- Two of these, back to back, make the body of an 80 mm mecanum wheel for a 1 kg indoor car.
- Datum: the wheel's axis and its middle plane, where the two meet.
- Nine rollers, 40 degrees apart. Their axes cross radius 32.5 mm in the middle plane at 45 degrees to the axle.
- Each roller: steel pin 2.5 x 44 mm, body 38 long and 15 at its thickest. It must spin freely and stay in if knocked.
- Drive: a hexagon 7 mm across flats runs through the wheel. Its flange, 11 across, bears 8 mm from the middle plane.
- A round cover, 43.6 across, fills the open face between 8 and 15.2 mm out.
- The car's wall stands 20.1 mm from the middle plane.
- Load at a blocked wheel: 0.2 N m, which presses a roller 7 N along its axis.
- The rollers must stay put while the wheel is being closed.
- Three tapping screws, 2.2 x 9.5 mm with heads 4.2 across, hold the two halves together.
- 12,000 a year in this hand.

Splitting the wheel at its middle plane opens every pin seat toward the joint. A straight-pull mould can then form all nine without slides, although they lie at 45 degrees. I choose ABS for its stiffness and small shrinkage.

Each seat is 2.44 mm wide, so it pinches the 2.5 mm pin and holds the roller until the second half goes on. Its mouth is flared to let the pin in. Beyond the pin's end 1.6 mm of lobe remains, so the pin cannot slide out. The lobe faces stand 19.4 mm from the roller's middle, 0.4 clear of the body at each end.

One shape serves both sides. A dowel and its hole, and three screw bosses and three clearance holes, lie mirrored about one line, so they meet when a half is turned over.

A 1.7 mm drum and a 2 mm web join lobes to hub. The lobes reach radius 39, about 1 mm inside the rolling circle.

The part in FreeCAD (millimetres):

```python
"""Wheel half A."""

import math
import FreeCAD as App
import Part
from FreeCAD import Vector

WHEEL_D = 80
DRAFT = 0.6
LEAD_IN = 0.5
CHAMFER = 0.3
ROLLERS, ROLLER_ANGLE, ROLLER_AT = 9, 45, 32.5
ROLLER_PIN_D, ROLLER_PIN_L = 2.5, 44
WHEEL_W, FLANGE_R, FLANGE_T = 37, 34.5, 1.6
LOBE_AT, LOBE_R, LOBE_FLARE, LOBE_ROOT = (31.8, 14.6), 4, 29, 4
LOBE_FACE, LOBE_T = 19.4, 4.3  # along the roller, from its middle
NOTCH_FROM, NOTCH_TO, NOTCH_DEEP = 24.5, 49, 4.6  # radius of its apex, angle of its far edge, depth at the rim
DISH_R, DRUM_R, DRUM_WALL, DRUM_TOP, WEB_T = 24.3, 22, 1.7, 15.2, 2
HUB_D, HUB_H, HEX_AF, HEX_PLAY = 11, 8, 7, 0.2
BOSS_AT, BOSS_D, BOSS_H = 14, 5, 8.2
DOWEL_AT, DOWEL_ANGLE, DOWEL_D, DOWEL_L, DOWEL_PLAY = 17, 60, 3.6, 6, 0.15
SEAT_W, SEAT_FLARE = ROLLER_PIN_D - 0.06, 0.4  # the seats pinch the roller pins, and are flared at their mouths
PILOT_D = 1.7
CLEAR_D = 2.4
UP = Vector(0, 0, 1)


def polar(radius, angle):
    return radius * math.cos(math.radians(angle)), radius * math.sin(math.radians(angle))


def lean(height):
    """What a drafted wall gives way over that height."""
    return height * math.tan(math.radians(DRAFT))


FACE_Z = WHEEL_W / 2
ROLLER_WAY = Vector(0, *polar(1, ROLLER_ANGLE))


def polygon(points):
    return Part.Face(Part.makePolygon(points + points[:1]))


def turned(profile):
    """The solid of revolution of a profile of (radius, z) points."""
    return polygon([Vector(r, 0, z) for r, z in profile]).revolve(Vector(0, 0, 0), UP, 360)


def round_the_wheel(shape):
    return [shape.rotated(Vector(0, 0, 0), UP, i * 360 / ROLLERS) for i in range(ROLLERS)]


def roller_plane(distance):
    """Origin and normal of the plane across the roller, at that distance from its middle."""
    return Vector(ROLLER_AT, 0, 0) + ROLLER_WAY * distance, ROLLER_WAY


def facet(offset=0):
    """The slope that leads from the valley behind a lobe back up to the flange's face."""
    ridge = ((LOBE_FACE + LOBE_T) - FACE_Z * ROLLER_WAY.z) / ROLLER_WAY.y
    valley = ridge + NOTCH_DEEP * ROLLER_WAY.z / ROLLER_WAY.y
    apex = Vector(math.sqrt(NOTCH_FROM**2 - ridge**2), ridge, FACE_Z)
    low = Vector(math.sqrt(FLANGE_R**2 - valley**2), valley, FACE_Z - NOTCH_DEEP)
    normal = (low - apex).cross(Vector(*polar(FLANGE_R, NOTCH_TO), FACE_Z) - apex)
    normal.normalize()
    return apex + normal * offset, normal


def wedge(planes, top):
    """What lies above both planes and under top, at the first lobe."""
    block = Part.makeBox(26, 30, 16, Vector(ROLLER_AT - 4 - 13, 19 - 15, top - 16))
    for origin, normal in planes:
        above = Part.makeBox(100, 100, 100, Vector(-50, -50, 0))
        above.Placement = App.Placement(origin, App.Rotation(UP, normal))
        block = block.common(above)
    return block


def flange_outline(inset, z):
    """The flange with its lobes and their root fillets, drawn in by inset, at height z."""
    heading = math.degrees(math.atan2(LOBE_AT[1], LOBE_AT[0]))
    reach = math.hypot(*LOBE_AT)
    flank = 90 - LOBE_FLARE
    # the root fillet's centre lies along the lobe's flank, where it also touches the flange's circle
    start = Vector(reach, 0, 0) + Vector(*polar(LOBE_R + LOBE_ROOT, flank))
    along = Vector(*polar(1, flank + 90))
    b = start.dot(along)
    root = start + along * (-b - math.sqrt(b**2 - start.dot(start) + (FLANGE_R + LOBE_ROOT)**2))
    root_angle = math.degrees(math.atan2(root.y, root.x))
    bend = (flank + root_angle) / 2

    rim_r, lobe_r, root_r = FLANGE_R - inset, LOBE_R - inset, LOBE_ROOT + inset
    edges = []
    for i in range(ROLLERS):
        a = heading + i * 360 / ROLLERS
        middle = Vector(0, 0, z)
        lobe = middle + Vector(*polar(reach, a))
        right = middle + Vector(*polar(FLANGE_R + LOBE_ROOT, a - root_angle))
        left = middle + Vector(*polar(FLANGE_R + LOBE_ROOT, a + root_angle))
        p1 = middle + Vector(*polar(rim_r, a - root_angle))
        p2 = right + Vector(*polar(root_r, a + 180 - flank))
        p3 = lobe + Vector(*polar(lobe_r, a - flank))
        p4 = lobe + Vector(*polar(lobe_r, a + flank))
        p5 = left + Vector(*polar(root_r, a + 180 + flank))
        p6 = middle + Vector(*polar(rim_r, a + root_angle))
        p7 = middle + Vector(*polar(rim_r, a + 360 / ROLLERS - root_angle))
        edges += [
            Part.Arc(p1, right + Vector(*polar(root_r, a + 180 - bend)), p2).toShape(),
            Part.LineSegment(p2, p3).toShape(),
            Part.Arc(p3, lobe + Vector(*polar(lobe_r, a)), p4).toShape(),
            Part.LineSegment(p4, p5).toShape(),
            Part.Arc(p5, left + Vector(*polar(root_r, a + 180 + bend)), p6).toShape(),
            Part.Arc(p6, middle + Vector(*polar(rim_r, a + 180 / ROLLERS)), p7).toShape(),
        ]
    return Part.Wire(edges)


def under_flange():
    """The room under the flange, round the drum, in which the rollers lie, with the open seats of their pins."""
    under, drum = FACE_Z - FLANGE_T, DRUM_R + DRUM_WALL
    seat, end = ROLLER_PIN_D / 2 + 0.05, ROLLER_PIN_L / 2 + 0.1

    across = Vector(0, ROLLER_WAY.z, -ROLLER_WAY.y)
    corners = [across * y + ROLLER_WAY * z for y, z in ((-seat, LOBE_FACE - 2), (-seat, end), (seat, end))]
    grip = LOBE_FACE * ROLLER_WAY.z - 0.3  # the walls pinch above this height
    profile = [(p.y, p.z) for p in corners]
    profile += [(corners[-1].y + SEAT_FLARE, grip - 2), (corners[-1].y + SEAT_FLARE + 0.1, 6), (corners[0].y - 0.2, 6)]
    pin_seat = polygon([Vector(ROLLER_AT - 2 * seat, y, z) for y, z in profile]).extrude(Vector(4 * seat, 0, 0))
    wall = [(SEAT_W / 2 + SEAT_FLARE + 0.2, 0), (SEAT_W / 2 + SEAT_FLARE, grip - 1.5), (SEAT_W / 2, grip), (SEAT_W / 2, FACE_Z)]
    wall += [(-x, z) for x, z in wall[::-1]]
    walls = polygon([Vector(ROLLER_AT + x, -WHEEL_D / 2, z) for x, z in wall]).extrude(Vector(0, WHEEL_D, 0))
    pin_seat = pin_seat.common(walls)

    room = turned([(drum - 0.3, 0), (WHEEL_D / 2 + 5, 0), (WHEEL_D / 2 + 5, under), (drum + 2, under), (drum, under - 3)])
    room = room.cut(round_the_wheel(wedge([roller_plane(LOBE_FACE), facet(-FLANGE_T)], FACE_Z)))
    return room.fuse(round_the_wheel(pin_seat)).removeSplitter()


def hexagon(across_flats, z):
    corners = [Vector(*polar(across_flats / 2 / math.cos(math.radians(30)), 60 * i), z) for i in range(6)]
    return Part.makePolygon(corners + corners[:1])


def make_wheel_half_a():
    """Half a wheel body. Two of them, back to back, hold the roller pins in their lobes; the dowel of each clocks the other before the pins arrive."""
    half = Part.makeLoft([flange_outline(0, 0), flange_outline(lean(FACE_Z), FACE_Z)], True, True)
    half = half.cut(round_the_wheel(wedge([roller_plane(LOBE_FACE + LOBE_T), facet()], FACE_Z + 1))).removeSplitter()

    upper = [e for e in half.Edges if min(v.Z for v in e.Vertexes) > 1]
    rim = []
    for e in upper:
        p = e.valueAt((e.FirstParameter + e.LastParameter) / 2)
        if math.hypot(p.x, p.y) > FLANGE_R - 0.5:
            rim.append(e)
    half = half.makeFillet(0.9, rim)

    half = half.cut(turned([
        (0, HUB_H), (HUB_D / 2, HUB_H), (HUB_D / 2 + 0.2, WEB_T), (DRUM_R - 0.3, WEB_T),
        (DRUM_R, DRUM_TOP), (DISH_R, FACE_Z), (DISH_R, FACE_Z + 1), (0, FACE_Z + 1),
    ]))
    half = half.cut(under_flange())

    bosses, holes = [], []
    for angle in (30, 150, 270):
        x, y = polar(BOSS_AT, angle)
        bosses.append(Part.makeCone(BOSS_D / 2 + 0.1, BOSS_D / 2, BOSS_H - WEB_T, Vector(x, y, WEB_T)))
        holes.append(Part.makeCone(PILOT_D / 2 - lean(BOSS_H / 2), PILOT_D / 2 + lean(BOSS_H / 2), BOSS_H, Vector(x, y, 0)))
    for angle in (-30, 90, 210):
        holes.append(Part.makeCylinder(CLEAR_D / 2, WEB_T, Vector(*polar(BOSS_AT, angle), 0)))
    half = half.fuse(bosses).removeSplitter()
    half = half.cut(holes)

    flats = HEX_AF + HEX_PLAY
    half = half.cut(Part.makeLoft([hexagon(flats, 0), hexagon(flats + 2 * lean(HUB_H), HUB_H)], True, True))

    dowel = Part.makeCone(DOWEL_D / 2 - lean(DOWEL_L), DOWEL_D / 2, DOWEL_L, Vector(*polar(DOWEL_AT, DOWEL_ANGLE), -DOWEL_L))
    dowel = dowel.makeChamfer(LEAD_IN, [e for e in dowel.Edges if e.CenterOfMass.z < -DOWEL_L + 0.01])
    half = half.fuse(dowel).removeSplitter()

    socket = Vector(*polar(DOWEL_AT, -DOWEL_ANGLE), 0)
    socket_r = (DOWEL_D + DOWEL_PLAY) / 2
    half = half.cut(Part.makeCylinder(socket_r, WEB_T, socket))
    half = half.cut(Part.makeCone(socket_r + CHAMFER, socket_r, CHAMFER, socket))
    return half.removeSplitter()


result = make_wheel_half_a()
Part.show(result)
```
